This is the lower of two plates that hold the four folding arms of a drone. From a point on its centreline 4 mm ahead of mid-length, with y to the rear, the arms pivot at (±76, -119) and (±63, 121) mm, each on a post with an M3 thread. A pivot pulls sideways on the plate with up to 180 N. Eight M3 posts for the battery bay hang below at x = ±44, y = -100, -33, 33 and 95, and carry 3.7 kg of battery and payload, and the landing gear. A 76 x 84 mm circuit board stands above on four M3 screws in a 45 mm square about (0, -60). Folded motor pods come within 60 mm of the centreline between y = 13 and 70. The rear arms' leads must be tied down at (±27, 54). Six M3 posts at (0, -122), (±32, -9), (±29, 143) and (0, 143) carry the upper plate. Each arm swings between two 5 mm stops, also on M3 screws, at (±87.9, -143.8) and (±63.8, -94.3) for the front arms and at (±45.3, 127.3) and (±49.5, 145) for the rear ones. A pin in the upper plate locks each arm open just short of the first of its two. The battery plug is screwed on at (42, -10) and (42, 2), and a clip for its leads hangs from a screw at (45.3, -61) and a peg at (45.3, -55). A nose cover has pegs at (±32, -127), and the bay's front wall has tabs at (±16, -125). The camera's lead crosses the plate at (0, -110), and those of the landing gear's servos at (±45, 62). The craft flies outdoors in dry weather, and vibration calls for stiffness at low mass. We need 300 a year.

For stiffness at low mass and a fair price, the deck is aluminium sheet, 1.5 thick, routed in one outline and anodised. Carbon-fibre laminate would be stiffer for its mass, but dearer. The alloy is 7075: for its mass it is no stiffer than 6061, but it yields at nearly twice the stress, so a knock is less likely to bend it. At a pivot, 180 N on a 3 mm screw in 1.5 of plate is 40 MPa, far below yield.

The plate flares to about 224 mm at the front to reach the pivots and narrows to 106 mm at the waist, which leaves about 6 mm beside the folded pods. Pivots and arm stops get close 3.1 holes because they place the arms and end their swing; the other screws get 3.2.

Large slots along the middle save mass. On each side of the one at y = 70, a small slot leaves a bar 12 mm wide at x = ±27, round which a cable tie closes. Leads that cross the plate elsewhere have 12 mm holes for rubber grommets. Two narrow slots at the front take the tabs of the bay's front wall.

The model, in CadQuery:

```python
"""Deck."""

import math
import cadquery as cq


def cos(angle):
    return math.cos(math.radians(angle))


def sin(angle):
    return math.sin(math.radians(angle))


def polar(start, length, angle):
    return (start[0] + length * cos(angle), start[1] + length * sin(angle))


CLEAR = {2: 2.2, 2.5: 2.7, 3: 3.2, 4: 4.3}
LOCATE = 3.1  # close holes for the screws of pivots and arm stops
RUBBER_GROMMET_HOLE = 12  # hole in the panel
SHEET = 1.5
ARM_W = 22
ARMS = {"front": ((76, -119), -34, 163, 31, 121), "rear": ((63, 121), 28.5, 187, 40, 61.5)}
STOP_D = 5
STOP_AT = {"front": (24, 24), "rear": (-13, 24)}  # along the open and the folded arm
STOP_PAST = {"front": 1, "rear": 2}  # degrees past the locked place, so that the pin drops in before the arm meets its open stop
STOP_OFF = (ARM_W + STOP_D) / 2
NOSE_WING = [(45, -130, 180), (101, -153, 7), (115, -129, 8), (84, -109, 60)]
TAIL_WING = [(53, 92, 130), (111, 139.5, 7), (100, 161, 8), (55, 149, 90)]
DECK_OUTLINE = [*NOSE_WING, (53, -68, 40), *TAIL_WING]
COVER_HOLE = 3
COVER_FOOT = (32, -127)
TIE_BAR = 12
TIES = {"front": (20, -66), "rear": (27, 54)}
DECK_SLOTS = [(0, 70, 2 * TIES["rear"][0] - TIE_BAR, 40), (TIES["rear"][0] + TIE_BAR / 2 + 2, TIES["rear"][1], 4, 8), (0, -64, 30, 50), (0, -14, 24, 30), (0, 110, 36, 24)]
CORNER_R = 1.5
FRAME_POSTS = [(0, -122), (32, -9), (29, 143), (0, 143)]
BAY_X = 44
BAY_END_Y = (-100, 95)
BAY_GEAR_Y = (-33, 33)
WALL_Y = -125
TAB_X = 16
TAB_W = 10
TAB_PLAY = 0.2
BOARD_Y = -60
BOARD_HOLES = 45
PLUG_AT = (53, 8)
PLUG_FOOT_HOLES = [(-11, -18), (-11, -6)]
MAIN_CLIP_AT = (45.3, -58)
MAIN_CLIP_HOLES = 6
CAMERA_HOLE_Y = -110
SERVO_HOLE = (45, 62)


def both(points):
    """The points and their mirror images in x, each once."""
    return [(s * x, *rest) for x, *rest in points for s in ((1, -1) if x else (1,))]


def whole(half, about="y"):
    """A closed outline from one half."""
    return [*half, *[((-x, y, r) if about == "y" else (x, -y, r)) for x, y, r in reversed(half)]]


def stop_places():
    """The arm stops of the right side, open then folded. The open stop stands a little past the lock; the rear arm meets it with its tail."""
    for end, (pivot, heading, _, _, fold) in ARMS.items():
        for along, angle, side in zip(STOP_AT[end], (heading - STOP_PAST[end], heading + fold), (-90, 90)):
            yield polar(polar(pivot, along, angle), STOP_OFF, angle + (side if along > 0 else -side))


PIVOTS = both([arm[0] for arm in ARMS.values()])
STOPS = both(stop_places())
BAY_POSTS = both([(BAY_X, y) for y in (*BAY_END_Y, *BAY_GEAR_Y)])
BOARD_SCREWS = both([(BOARD_HOLES / 2, BOARD_Y + s * BOARD_HOLES / 2) for s in (1, -1)])
DECK_GROMMETS = [(0, CAMERA_HOLE_Y), *both([SERVO_HOLE])]
PLUG_SCREWS = [(PLUG_AT[0] + x, PLUG_AT[1] + y) for x, y in PLUG_FOOT_HOLES]
MAIN_CLIP_FIXINGS = [(MAIN_CLIP_AT[0], MAIN_CLIP_AT[1] + s * MAIN_CLIP_HOLES / 2) for s in (-1, 1)]  # screw, peg


def rounded(corners):
    """A sketch through corners (x, y, radius)."""
    shape = cq.Sketch().polygon([c[:2] for c in [*corners, corners[0]]])
    for x, y, radius in corners:
        if radius:
            shape = shape.vertices(cq.selectors.NearestToPointSelector((x, y, 0))).fillet(radius).reset()
    return shape


def cut_slots(body, slots):
    for x, y, width, length in slots:
        slot = cq.Workplane("XY").box(width, length, SHEET, centered=(True, True, False)).edges("|Z").fillet(CORNER_R)
        body = body.cut(slot.translate((x, y, 0)))
    return body


plate = cq.Workplane("XY").placeSketch(rounded(whole(DECK_OUTLINE))).extrude(SHEET)
plate = cut_slots(plate, both(DECK_SLOTS))
plate = (
    plate.faces(">Z").workplane(origin=(0, 0, SHEET))
    .pushPoints(both([(TAB_X, WALL_Y)]))
    .slot2D(TAB_W + SHEET + 2 * TAB_PLAY, SHEET + TAB_PLAY)
    .cutThruAll()
    .pushPoints([*both(FRAME_POSTS), *BAY_POSTS, *BOARD_SCREWS, *PLUG_SCREWS, *MAIN_CLIP_FIXINGS])
    .hole(CLEAR[3])
    .pushPoints([*PIVOTS, *STOPS])
    .hole(LOCATE)
    .pushPoints(DECK_GROMMETS)
    .hole(RUBBER_GROMMET_HOLE)
    .pushPoints(both([COVER_FOOT]))
    .hole(COVER_HOLE)
)

result = plate
```
